Needed: an arm that holds one hinge of a floating toe guard out from the side of a robot, 100 a year.

It spans from the outer face of an aluminium frame plate to the inner face of an aluminium hinge lug, 156 mm further out. Both faces are upright and parallel. The arm's centreline is 206 mm above the floor. The lug is 32 mm wide, its upper corners are rounded to 15 mm, and its top is 218.5 mm above the floor. The guard's own plane lies 169 mm out from the frame plate.

The worst case is a tail corner backed against a post. It pushes the guard forwards with 270 N, 77 mm above the floor, and all of it may come to one hinge. Litter dust and ammonia surround the arm, and the robot is hosed down.

The push both bends and twists this arm, so a closed section suits it. I take 25 × 25 × 2 mm square tube in 6063-T6, which welds to both aluminium faces and fits within the lug's 32 mm width.

At the frame plate the bending is 270 × 0.169 = 46 N m. On 1,308 mm³ that is 35 MPa. The push acts 129 mm below the tube's centre, which twists it with 35 N m, or 16 MPa of shear in the 2 mm wall. Together they come to about 45 MPa, under the 65 MPa or so that the tube bears beside a weld.

It is sawn square at both ends to 156 mm and has no holes. The top wall comes level with the top of the lug. The tube's two upper corners stand about 4 mm past the lug's round head, and leave a gap into the bore some 2 mm wide at each. The weld stops short of these gaps, so that they vent the tube. Once it is cool they are closed with sealant, because water from the hose could not drain out again.

The part in CadQuery (millimetres):

```python
"""Outrigger, along x. The origin is the tube's middle, 78 mm out from the frame plate and 206 mm above the floor; z is up."""

import cadquery as cq

TUBE, TUBE_WALL, PLATE = 25, 2, 8
FRAME_X = 275
SHIELD_X = 449
SHIELD_PLAY = 2

SHIELD_LUG_X = SHIELD_X - SHIELD_PLAY - PLATE
OUTRIGGER_L = SHIELD_LUG_X - FRAME_X - PLATE
length = OUTRIGGER_L

tube = (
    cq.Workplane("YZ")
    .workplane(offset=-length / 2)
    .rect(TUBE, TUBE)
    .rect(TUBE - 2 * TUBE_WALL, TUBE - 2 * TUBE_WALL)
    .extrude(length)
)

result = tube
```
